- Closes the round opening over a robot's elbow joint, on both sides of each arm: 160 a year.
- Take the flat outer face of the elbow's cheek as zero, and the joint's axis as centre.
- Cheek: a plastic shell 2 mm thick, 100 mm across, its outer edge rounded by 2 mm. The opening is 80 mm across.
- Inside, screw heads or moving cables come up almost to zero; nothing may touch them.
- The cap turns with the cheek and carries no load, but it is the arm's widest point and meets door frames first.
- It need not come off in normal service.

One round piece fits all four places, so there is no left or right to mix up. It is printed in resin and painted; 160 small caps a year don't pay for a mould.

A spigot of 79.8 mm centres the cap in the opening. It is 1.6 mm long, less than the shell's 2 mm, so it does not reach inside toward the cables. Adhesive goes on the flat ring round it, out to 92 mm.

The inside is hollowed to 3 mm above the cheek's face, which keeps it off screw heads and cables. The skin is 1.8 mm thick in the middle and thicker toward the rim.

The rim is 99 mm across and stands up to 7.5 mm, higher than the middle, so it takes the knocks. Its outer part floats 1.2 mm above the cheek. That leaves a shadow line over the rounded edge.

CAD program (OpenSCAD, mm):

```openscad
// Elbow cap. A round cap that is bonded into a cheek; z = 0 is the cheek's face. This one has no chord: the code cuts that only for "upper", the shoulder's cap.

$fn = 180;

LEAD_IN = 0.4;

r = 50;
face = [[r - 4, 0], [r - 4, 1.2], [r - 0.5, 1.2], [r - 0.5, 5], [r - 3.5, 7.5], [r - 8, 7.5], [r - 10, 6.5], [14, 5.5], [13, 4.8], [0, 4.8]];
bore = 40 - 0.1;
inside = 3;

rotate_extrude()
    polygon(concat(
        [
            [0, inside],
            [bore - 1.5, inside],
            [bore - 1.5, -1.6],
            [bore - LEAD_IN, -1.6],
            [bore, -1.6 + LEAD_IN],
            [bore, 0]
        ],
        face
    ));
```
